Design the plate that holds 25 pipette tips upright in a box and locates the box's lid. Datum: the box's rim plane and centre.

**Box:** 155 x 124 mm outside, 152 x 121 mm inside. From 6.5 mm down, its walls bulge to 3.3 mm inside the outer outline, and to 3.6 mm by 24 mm down. Each end wall has two slots, 40 mm either side of the centreline, 7.5 mm long, 1.5 to 3.8 mm down. The plate must come off by hand.

**Tips:** 16.9 mm barrel; six rib ends reaching a 19.5 mm circle, to rest 5 mm above datum. Collars and the pipette's sleeve are 20 mm across; neighbours must not touch. Tip ends hang 2.9 mm above the floor and must stay clear.

**Lid:** stops 10 mm above datum on a 155 x 124 mm outline. Its edge, 160.6 x 129.6 mm inside, ends 0.5 mm above datum.

**Load:** 111 N on any tip, briefly.

**Surroundings:** 70% ethanol, 121 °C steam.

**Quantity:** 100,000 yearly.

Sag decides this part: under 111 N the middle tip may sink less than 2.9 mm. A 2.2 mm plate alone would sag far more, so ribs 1.4 mm thick run between the holes, 13.8 mm deep. Their lower part starts 5 mm inside the outline, clear of the box's bulges. Estimated sag is 0.8 mm, to be tested.

Holes are 17.3 mm, 0.4 mm wider than the barrel, with a 17.8 mm lead-in. The rib ends still overlap by 0.86 mm a side. Pitches are 26.8 and 22 mm; the smaller leaves 2 mm between collars.

A flange 2 mm thick rests on the box and overhangs it by 2 mm, for a thumb and inside the lid's edge. A 1.5 mm rim rises to 10 mm for the lid. The skirt enters the box with 0.2 mm play a side. Its four barbs bite 0.8 mm, ramped 35° going in and 55° coming out, so they release by hand.

It is injection moulded in PP, with a slide at each end for the barbs.

The model, in FreeCAD:

```python
"""Deck."""

from math import radians, tan
import FreeCAD as App
import Part
from FreeCAD import Vector

DRAFT, RIB_DRAFT = 1, 0.5
CORNER_R, INNER_R = 2.2, 0.5
BASE_L = 155
BASE_W = 124
BASE_WALL = 1.5  # walls and closed floor
FLANGE_OUT, FLANGE_T = 2, 2
DECK_TOP, DECK_T = 5, 2.2
RIM_H, RIM_T = 10, 1.5
COLUMNS, ROWS, PITCH_X, PITCH_Y = 5, 5, 26.8, 22
HOLE_D, LEAD_D = 17.3, 17.8
LEAD_H, HOLE_DRAFT = 0.5, 5  # under its lead-in a hole widens again
SKIRT_H, SKIRT_T, SKIRT_PLAY, SKIRT_LEAD = 6, 1.2, 0.2, 0.5  # locates the deck in the base
WEB_T, WEB_H, WEB_IN = 1.4, 11, 5  # rib grid under the plate, deeper where it clears the flutes
SKIRT_IN = BASE_WALL + SKIRT_PLAY
BARB_PITCH, BARB_L, BARB_BITE, BARB_T = 80, 6, 0.8, 1.3  # bite: past the inside of the wall
BARB_DROP, BARB_LAND = 2.15, 0.3  # its crest, under the flange
BARB_HOLD, BARB_LEAD = 55, 35  # upper and lower ramp, from the upright


def spaced(count, pitch):
    return [(i - (count - 1) / 2) * pitch for i in range(count)]


def outline(centre, length, width, corner):
    """A rectangle with rounded corners, parallel to XY."""
    x, y = length / 2 - corner, width / 2 - corner
    arcs = [Part.makeCircle(corner, centre + Vector(dx, dy, 0), Vector(0, 0, 1), 90 * i, 90 * i + 90)
            for i, (dx, dy) in enumerate([(x, y), (-x, y), (-x, -y), (x, -y)])]
    edges = []
    for i, arc in enumerate(arcs):
        edges += [Part.makeLine(arcs[i - 1].Vertexes[-1].Point, arc.Vertexes[0].Point), arc]
    return Part.Wire(edges)


def tapered(centre, length, width, corner, height, taper):
    """A rounded block drawn up or down from its centre, narrowing by the taper angle."""
    inset = abs(height) * tan(radians(taper))
    start = outline(centre, length, width, corner)
    end = outline(centre + Vector(0, 0, height), length - 2 * inset, width - 2 * inset, corner - inset)
    return Part.makeLoft([start, end], True, True)


def edges_at(shape, z):
    return [e for e in shape.Edges if abs(e.CenterOfMass.z - z) < 1e-4]


def drafted(grow, corner, z, height, end_r=0):
    """The outline of the base's rim, grown all round, drawn up or down from z with draft and rounded at its end."""
    block = tapered(Vector(0, 0, z), BASE_L + 2 * grow, BASE_W + 2 * grow, corner, height, DRAFT)
    if end_r:
        block = block.makeFillet(end_r, edges_at(block, z + height))
    return block


def bays(length, count, pitch):
    """Centre and size of each clear space between the ribs."""
    ribs = spaced(count - 1, pitch)
    lows = [-length / 2] + [r + WEB_T / 2 for r in ribs]
    highs = [r - WEB_T / 2 for r in ribs] + [length / 2]
    return [((low + high) / 2, high - low) for low, high in zip(lows, highs)]


# Flange, rim and the tray inside the rim
deck = drafted(FLANGE_OUT, CORNER_R, 0, FLANGE_T)
deck = deck.fuse(drafted(RIM_H * tan(radians(DRAFT)), CORNER_R, 0, RIM_H))
deck = deck.cut(drafted(-RIM_T, 2 * INNER_R, RIM_H, DECK_TOP - RIM_H, INNER_R))

# Skirt with its lead-in and barbs
skirt = drafted(-SKIRT_IN, CORNER_R - INNER_R, 0, -SKIRT_H)
skirt = skirt.makeChamfer(SKIRT_LEAD, edges_at(skirt, -SKIRT_H))
deck = deck.fuse(skirt)
crest = BASE_L / 2 - BASE_WALL + BARB_BITE
profile = [(crest, -BARB_DROP - BARB_LAND), (crest, -BARB_DROP),
           (crest - BARB_T, BARB_T / tan(radians(BARB_HOLD)) - BARB_DROP),
           (crest - BARB_T, -BARB_T / tan(radians(BARB_LEAD)) - BARB_DROP - BARB_LAND)]
barbs = []
for y in spaced(2, BARB_PITCH):
    points = [Vector(x, y - BARB_L / 2, z) for x, z in profile]
    barb = Part.Face(Part.makePolygon(points + points[:1])).extrude(Vector(0, BARB_L, 0))
    barbs += [barb, barb.mirror(Vector(0, 0, 0), Vector(1, 0, 0))]
deck = deck.multiFuse(barbs)

# One cell cored out under each tip leaves the rib grid
deck = deck.fuse(drafted(-WEB_IN, CORNER_R, 0, -WEB_H)).removeSplitter()
cells = [tapered(Vector(x, y, DECK_TOP - DECK_T), length, width, INNER_R, DECK_T - DECK_TOP - WEB_H, -RIB_DRAFT)
         for x, length in bays(BASE_L - 2 * (SKIRT_IN + SKIRT_T), COLUMNS, PITCH_X)
         for y, width in bays(BASE_W - 2 * (SKIRT_IN + SKIRT_T), ROWS, PITCH_Y)]
deck = deck.cut(cells)

# Tip holes: a lead-in from above, draft from below
holes = []
for x in spaced(COLUMNS, PITCH_X):
    for y in spaced(ROWS, PITCH_Y):
        lead = Part.makeCone(HOLE_D / 2, LEAD_D / 2, LEAD_H, Vector(x, y, DECK_TOP - LEAD_H))
        hole = Part.makeCone(HOLE_D / 2 + DECK_T * tan(radians(HOLE_DRAFT)), HOLE_D / 2, DECK_T,
                             Vector(x, y, DECK_TOP - LEAD_H - DECK_T))
        holes += [lead, hole]
deck = deck.cut(holes)

result = deck.removeSplitter()
Part.show(result)
```
